- Catches the dirt of a floor robot and lifts out from above; at least 0.3 l, fill level visible.
- Datum: robot's centre; x sideways, y to the nose, z down from the top face.
- Well: x ±77.6, y −55.1 to 14.6, floor z 54.5; wider at the lid's latches.
- Separate lid: underside z 6.7. Two latches at y −24, 10 mm wide, with barbs reaching in to x ±77.2 at z 15.1.
- Front: dirt enters through 60 × 18 mm, z 32 to 50. The foam round it leans 4°, its lower edge to the rear, and is to be squeezed from 4 to 3 mm.
- Rear: a fan draws through 48 × 9 mm, z 13 to 22, with 4 mm foam on a face at y −57.45. Suction up to 1.5 kPa.
- Holds a filter 72 × 42 × 10 mm with screen and gasket, and a rubber flap on three 3 mm studs 24 mm apart.
- 200,000 a year.

Owners should see the dirt, and the bin will be dropped, so it is clear polycarbonate, injection moulded with 2.3 mm walls. One slide forms each port.

The outside is 154 × 68.5 mm. Inside, 149 × 62 × 45.5 mm gives 0.42 l. The filter takes about 0.05 l, which leaves room for finger wells in the lid.

The front wall leans 4° with the foam. Lifting the bin therefore opens the gap, and the 1 mm squeeze is gone after 1 / tan 4° = 14 mm, instead of the foam being rubbed over the whole height. The upright rear wall, at y −54.5, squeezes its foam to about 3 mm. A 1.5 mm chamfer round the bottom leads the bin in.

Two angled guides on the floor hold the filter over the rear port. Three 3 mm holes above the inlet take the flap's studs. On each end wall a small ledge stands 1 mm proud and ends at z 15, where the lid's barb catches under it.

The model, in FreeCAD:

```python
"""Dust bin."""

import math
import FreeCAD as App
import Part
from FreeCAD import Vector

WALL = 2.5
DRAFT = 0.6
BIN = (77, -54.5, 14)
BIN_RIM = 6.7
BIN_BOTTOM = 54.5
BIN_WALL = 2.3
BIN_LEAN, BIN_CHAMFER = 4, 1.5  # its front wall leans, and wedges it between the gaskets as it goes home
INLET = (30, 32, 50)
OUTLET = (24, 13, 22)
FLAP_STUDS = (-24, 0, 24)
FLAP_STUD_Z = 25
FLAP_STUD_D = 3
FILTER = (72, 10, 42)
FILTER_Y = -49
BIN_TAB = (3, -24, 16)
BIN_CATCH = 15
SIDES = (1, -1)  # left, right


def pad(x0, x1, y0, y1, z0, z1, lean=DRAFT):
    """A block from level z0 to z1; it narrows on the way by draft, and at its front, y1, by lean."""
    inset = abs(z1 - z0) * math.tan(math.radians(DRAFT))
    front = abs(z1 - z0) * math.tan(math.radians(lean))
    low, high = (x0, x1, y0, y1), (x0 + inset, x1 - inset, y0 + inset, y1 - front)
    if z1 < z0:
        low, high, z0, z1 = high, low, z1, z0
    # a wedge narrows along y, so it is drawn lying down and then stood up
    wedge = Part.makeWedge(low[0], z0, -low[3], -high[3], high[0],
                           low[1], z1, -low[2], -high[2], high[1])
    return wedge.rotated(Vector(0, 0, 0), Vector(1, 0, 0), 90)


def port(size, y):
    """A cutter for a port, 40 deep from y towards the rear or the front."""
    half, top, bottom = size
    return Part.makeBox(2 * half, 40, bottom - top, Vector(-half, y, top))


def bin_ports():
    """The openings of the front wall, with the holes for the flap's studs, and that of the rear wall."""
    front = BIN[2] - 6.2
    studs = [Part.makeCylinder(FLAP_STUD_D / 2, 40, Vector(x, front, FLAP_STUD_Z), Vector(0, 1, 0))
             for x in FLAP_STUDS]
    return [port(INLET, front)] + studs + [port(OUTLET, BIN[1] + 3.2 - 40)]


def bin_form(inside=0):
    """The outside of the bin, or its room inside the walls."""
    front = BIN[2] - inside / math.cos(math.radians(BIN_LEAN))
    form = pad(inside - BIN[0], BIN[0] - inside, BIN[1] + inside, front,
               BIN_RIM, BIN_BOTTOM - inside, BIN_LEAN)
    form = form.makeFillet(6 - inside, [e for e in form.Edges if e.BoundBox.ZLength > 20])
    if not inside:
        form = form.makeChamfer(BIN_CHAMFER, [e for e in form.Edges if e.CenterOfMass.z > BIN_BOTTOM - 0.01])
    return form


FILTER_TOP, FILTER_FRONT = BIN_BOTTOM - BIN_WALL - FILTER[2], FILTER_Y + FILTER[1] + 1.05  # the front is that of its screen

floor, x = BIN_BOTTOM - BIN_WALL, FILTER[0] / 2 + 0.2

# the lid's latches catch under these
tabs = [pad(s * (BIN[0] - 1) - 2, s * (BIN[0] - 1) + 2, BIN_TAB[1] - 4, BIN_TAB[1] + 4, BIN_RIM, BIN_CATCH)
        for s in SIDES]
box = bin_form().multiFuse(tabs).removeSplitter()
box = box.cut(bin_form(BIN_WALL))

guide = pad(x, x + WALL, BIN[1] + 1, FILTER_FRONT + WALL, floor, FILTER_TOP)
guide = guide.fuse(pad(x - 1.8, x + WALL, FILTER_FRONT, FILTER_FRONT + WALL, floor, FILTER_TOP)).removeSplitter()
box = box.multiFuse([guide, guide.mirror(Vector(0, 0, 0), Vector(1, 0, 0))]).removeSplitter()

for hole in bin_ports():
    box = box.cut(hole)

result = box.removeSplitter()
Part.show(result)
```
